The turning cap on a watertight connector's lid needs its front face. This disc closes the cap's ring, presses the sealing flap behind it and limits the cap's turn to 45°. Stations in mm run forward from the ring's front face; angles run anticlockwise from the ring's slot, seen from the front, lid locked.

- Ring, PA6 V0: 75.3 across, with twelve ribs to 77.9. Inside is a pilot 72.7 across and 0.5 deep, then a 72.0 step down to a floor at −2.9. A slot 1.85 wide at 0° reaches radius 37.4.
- Flap, which stays still: a round track, radius 24 to 25, and a 3 mm stub at the centre both end at −1. The rest lies at −1.5 or lower. A slot 3 wide on radius 30.5 runs from −52.5° to 1.6°, measured to the centres of its round ends, and right through to −4.3.

The track pushes back with up to 95 N; users may twist with 3 N m. The front takes a 23 × 17 label and knocks on site. Quantity: 50,000 a year.

What matters here is a permanent joint to the ring, a clean push on the track and a firm stop. The disc is moulded in PA6 V0, because the ring is the same resin and the two weld well.

Its skirt is 72.6 mm across, 0.3 mm a side larger than the ring's step, and melts into it ultrasonically over about 1.6 mm. The gasket's force loads that weld with only 95/(π × 72.6 × 1.6) = 0.26 MPa. A 1.6 mm tab in the ring's slot sets the disc's angle.

The peg is 2.5 mm wide and 2.8 mm long, and ends 0.5 mm short of the flap's rear face. At 3 N m it takes 3,000/30.5 = 98 N over 15.6 mm², or 6.3 MPa in shear.

The centre is a dome 4 mm high with a wall of about 2 mm. Its hollow is 47 mm across at the back, so it clears the stub and leaves flat plastic over the track. A frame 0.5 mm high marks the label field.

The part in CadQuery (millimetres):

```python
"""Lid disc. z = 0 lies 1 mm in front of the ring's front face."""

from math import atan2, cos, hypot, radians, sin, tan
import cadquery as cq

DRAFT = 0.6
SLOPE = tan(radians(DRAFT))
MOUTH = 49
RING_Z = 42
RING_L = 15.5
RING_R = 37.8
RIBS, RIB_R, RIB_H, CAP_TURN = 12, 2.5, 1.3, -4
DISC_EDGE, DOME_R, DOME_EDGE, DOME_H = 1, 25.5, 1.8, 4
LABEL_W, LABEL_H, FRAME_W, FRAME_H = 25, 19, 1, 0.5
FACE = RING_Z + RING_L + DISC_EDGE
DISC_T, SKIRT_T, WELD_R, WELD_BITE, WELD_L = 2, 1.2, 36, 0.3, 2.1  # ultrasonic shear joint of disc and ring
TAB_W = 1.6
TAB_R = 37.2
GASKET_T = 5
SQUEEZE = 0.8
FLAP_Z = MOUTH - SQUEEZE + GASKET_T
TRACK_H = 0.5
FLAP_T = FACE - DISC_T - TRACK_H - FLAP_Z
PEG_W, PEG_R, PEG_AT, PEG_ARC = 2.5, 30.5, -55, 8  # keeps the cap within its twist


def cored(d, z0, z1, draft=DRAFT):
    """Holes of diameter d at z0 that widen by the draft toward z1."""
    mouth_r = d / 2 + abs(z1 - z0) * tan(radians(draft))
    return cq.Workplane(origin=(0, 0, z1)).circle(mouth_r).extrude(z0 - z1, taper=draft)


def ribbed_disc(r, t):
    ribs = (
        cq.Workplane(origin=(0, 0, -t))
        .polarArray(r + RIB_H - RIB_R, 0, 360, RIBS)
        .circle(RIB_R)
        .extrude(t)
    )
    return (
        cq.Workplane(origin=(0, 0, -t))
        .circle(r)
        .extrude(t)
        .union(ribs)
        .edges("|Z")
        .filter(lambda e: hypot(e.Center().x, e.Center().y) < r + 0.1)
        .fillet(2)
    )


def peg(start, arc, width, z, height):
    def polar(r, angle):
        return r * cos(radians(angle)), r * sin(radians(angle))

    inner, outer = PEG_R - width / 2, PEG_R + width / 2
    middle, end = start + arc / 2, start + arc
    return (
        cq.Workplane(origin=(0, 0, z))
        .moveTo(*polar(inner, start))
        .threePointArc(polar(inner, middle), polar(inner, end))
        .tangentArcPoint(polar(outer, end), relative=False)
        .threePointArc(polar(outer, middle), polar(outer, start))
        .tangentArcPoint(polar(inner, start), relative=False)
        .close()
        .extrude(height)
    )


def dome(r, edge, crown, blend):
    """A low round boss on z = 0 with a spherical top."""
    w, h = r - 0.2, crown - edge
    half = atan2(h, w)
    sphere_r = hypot(w, h) / (2 * sin(half))
    middle = (sphere_r * sin(half), crown - sphere_r * (1 - cos(half)))
    return (
        cq.Workplane("XZ")
        .moveTo(0, 0)
        .lineTo(r, 0)
        .lineTo(w, edge)
        .threePointArc(middle, (0, crown))
        .close()
        .revolve(360, (0, 0, 0), (0, 1, 0))
        .edges(cq.selectors.NearestToPointSelector((0, 0, edge)))
        .fillet(blend)
    )


part = ribbed_disc(RING_R - RING_L * SLOPE, DISC_EDGE).faces(">Z").edges().fillet(0.6)

# skirt of the shear joint
skirt = cq.Workplane(origin=(0, 0, -DISC_EDGE)).circle(WELD_R + WELD_BITE).extrude(-WELD_L)
tab = (
    cq.Workplane(origin=(0, 0, -DISC_EDGE))
    .center(TAB_R / 2, 0)
    .rect(TAB_R, TAB_W)
    .extrude(-WELD_L)
)
part = part.union(skirt.union(tab))
part = part.cut(cored(2 * (WELD_R + WELD_BITE - SKIRT_T), -DISC_T, -DISC_EDGE - WELD_L))

# stop peg
part = part.union(peg(PEG_AT - CAP_TURN, PEG_ARC, PEG_W, -DISC_T, -FLAP_T))

part = part.union(dome(DOME_R, DOME_EDGE, DOME_H, 1.5))

# frame of the label field
field = (
    cq.Workplane()
    .rect(LABEL_W - 2 * FRAME_W, LABEL_H - 2 * FRAME_W)
    .extrude(2 * DOME_H)
    .edges("|Z")
    .fillet(0.3)
)
frame = (
    cq.Workplane()
    .rect(LABEL_W, LABEL_H)
    .extrude(2 * DOME_H)
    .edges("|Z")
    .fillet(FRAME_W)
    .cut(field)
    .intersect(dome(DOME_R, DOME_EDGE + FRAME_H, DOME_H + FRAME_H, 1.5))
)
part = part.union(frame)

part = part.cut(dome(DOME_R - DISC_T, DOME_EDGE + 0.3, DOME_H, 1).translate((0, 0, -DISC_T)))

result = part
```
